Fifty hexacopters a year need the floor of their hub. In mm from its centre, nose to −y, it holds six arm roots 60° apart from +x, each on M4 screws 9 either side of its line, at radii 77 and 98 (±x arms) or 152 and 173; M5 posts at (±88, ±86); M3 web screws at (±99, ±26.5), (±99, ±116.5) and (±45, ±140); M3 posts at (±36, ±32), (±42, −158) and (±42, 152); 23 × 12 sockets at (±30, 176), screws 33 apart; an M12 button at (0, 155); 10 mm grommets at (±88, 68) and (−88, −68); lead ties at (±10, −150). A 42 mm motor sways at (0, −203) on 7 mm rubber necks at (±26, −223) and (±26, −161), beside a 6 mm post at (0, −178). Rotors lift 72 N at radius 800; a second plate lies 42 above.

Everything here is a hole pattern in one plane, so I laser cut it from 2 mm 7075 sheet; at 50 a year that needs no tool, and a changed hole is only a changed file.

The worst bending comes from the ±x arms: 72 N × (800 − 98) mm = 50.5 N m at the outer screws. With the second plate, 44 mm between mid-planes, that is 1.15 kN along this plate, or 290 N for each of four M4 screws. On 4 × 2 mm of sheet they press with 36 MPa, so 2 mm is ample.

A 2 mm sheet is thin for M3 threads. Board posts, cover posts and sockets therefore get twelve self-clinching nuts, of the hardened stainless grade that 7075 needs, in 4.2 mm holes, drilled to size after cutting. The swaying motor gets a 47 mm opening, 2.5 mm clear all round, and its stop post 12 mm. Pairs of small slots take the lead ties. Four 30 mm holes on the centre line let air through. The outline's corners are rounded to 5 mm.

The part in build123d (millimetres):

```python
"""Lower plate."""

from build123d import *

ARMS = range(6)
ARM_STEP = 60
SIDE_ARMS = (0, 3)
SIDE_PIVOT, CORNER_PIVOT = 206, 281
PIVOT_R = [SIDE_PIVOT if k in SIDE_ARMS else CORNER_PIVOT for k in ARMS]
PLATE_T = 2
POSTS = [(x, y) for x in (-88, 88) for y in (-86, 86)]
WEBS = [(x, y, 90) for x in (-99, 99) for y in (-71.5, 71.5)] + [(0, y, 0) for y in (-140, 140)]  # x, y and angle of the cross braces
WEB_PITCH = 90
BELLY_SCREWS = [(x, y) for x in (-42, 42) for y in (-158, 152)]
INLETS = [(x, 176) for x in (-30, 30)]  # battery sockets
INLET, INLET_PITCH = (23, 12), 33  # XT90 panel socket
BUTTON_AT = (0, 155)
COAX_HOLES = [(x, 68) for x in (-88, 88)]
SERVO_LEAD_HOLE, LEAD_HOLE_D = (-88, -68), 10
CLINCH_D = 4.2
TIES = [(x, -150) for x in (-10, 10)]  # cable ties for the gimbal
ROOT_FLAT_END = -100
ROOT_SCREWS = [(x, y) for x in (-129, -108) for y in (-9, 9)]
PAN_Y = -203
GIMBAL_MOTOR_D = 42
GIMBAL_DAMPER = (7, 1.6)
GIMBAL_DAMPERS = [(x, y) for x in (-26, 26) for y in (-20, 42)]
PAN_STOP_R = 25
PAN_POST_D = 6
PAN_POST_ROOM = PAN_POST_D + 6  # diameter of the stop post's hole, with room for the gimbal's sway
BOARD_SCREWS = [(x, y) for x in (-36, 36) for y in (-32, 32)]
CUT = Mode.SUBTRACT
X = Vector(1, 0, 0)


def on_arm(k, x, y=0):
    """A point x along and y beside arm k, in plan."""
    p = Vector(x, y).rotate(Axis.Z, ARM_STEP * k)
    return p.X, p.Y


ROOT_HOLES = [on_arm(k, PIVOT_R[k] + x, y) for k in ARMS for x, y in ROOT_SCREWS]
WEB_HOLES = [tuple(Vector(x, y) + X.rotate(Axis.Z, angle) * (s * WEB_PITCH / 2))[:2] for x, y, angle in WEBS for s in (-1, 1)]
INLET_HOLES = [(x + s * INLET_PITCH / 2, y) for x, y in INLETS for s in (-1, 1)]


def span(width, middle=0):
    return middle - width / 2, middle + width / 2


def round_holes(*groups):
    """Cuts groups of (diameter, places) out of the sketch."""
    for d, places in groups:
        with Locations(*places):
            Circle(d / 2, mode=CUT)


def windows(size, radius, places):
    with Locations(*places):
        RectangleRounded(*size, radius, mode=CUT)


def plate_outline(nose=(), tail=()):
    edge = CORNER_PIVOT + ROOT_FLAT_END - 0.5
    side = SIDE_PIVOT + ROOT_FLAT_END - 0.5
    half = [*nose, on_arm(5, edge, -22), on_arm(5, edge, 12), (side, -90), (side, 90), on_arm(1, edge, -12), on_arm(1, edge, 22), *tail]
    outline = Polygon(*half, *[(-x, y) for x, y in half[::-1]], align=None)
    fillet(outline.vertices(), 5)


UNDERSIDE_NUTS = BOARD_SCREWS + INLET_HOLES
LOWER_NUTS = UNDERSIDE_NUTS + BELLY_SCREWS

with BuildPart() as plate:
    with BuildSketch():
        plate_outline(nose=[(30, -231), (60, -186)], tail=[(52, 195)])
        round_holes((4.3, ROOT_HOLES), (5.3, POSTS), (3.2, WEB_HOLES), (CLINCH_D, LOWER_NUTS), (12.3, [BUTTON_AT]), (LEAD_HOLE_D, COAX_HOLES + [SERVO_LEAD_HOLE]),
                    (GIMBAL_MOTOR_D + 5, [(0, PAN_Y)]), (PAN_POST_ROOM, [(0, PAN_Y + PAN_STOP_R)]),
                    (GIMBAL_DAMPER[0], [(x, PAN_Y + y) for x, y in GIMBAL_DAMPERS]))
        windows((INLET[0] + 0.5, INLET[1] + 0.5), 1, INLETS)
        windows((2.5, 4), 1, [(x + s, y) for x, y in TIES for s in span(7)])
        round_holes((30, [(0, y) for y in (-110, -55, 55, 110)]))  # air for the board
    extrude(amount=PLATE_T)

result = plate.part
```
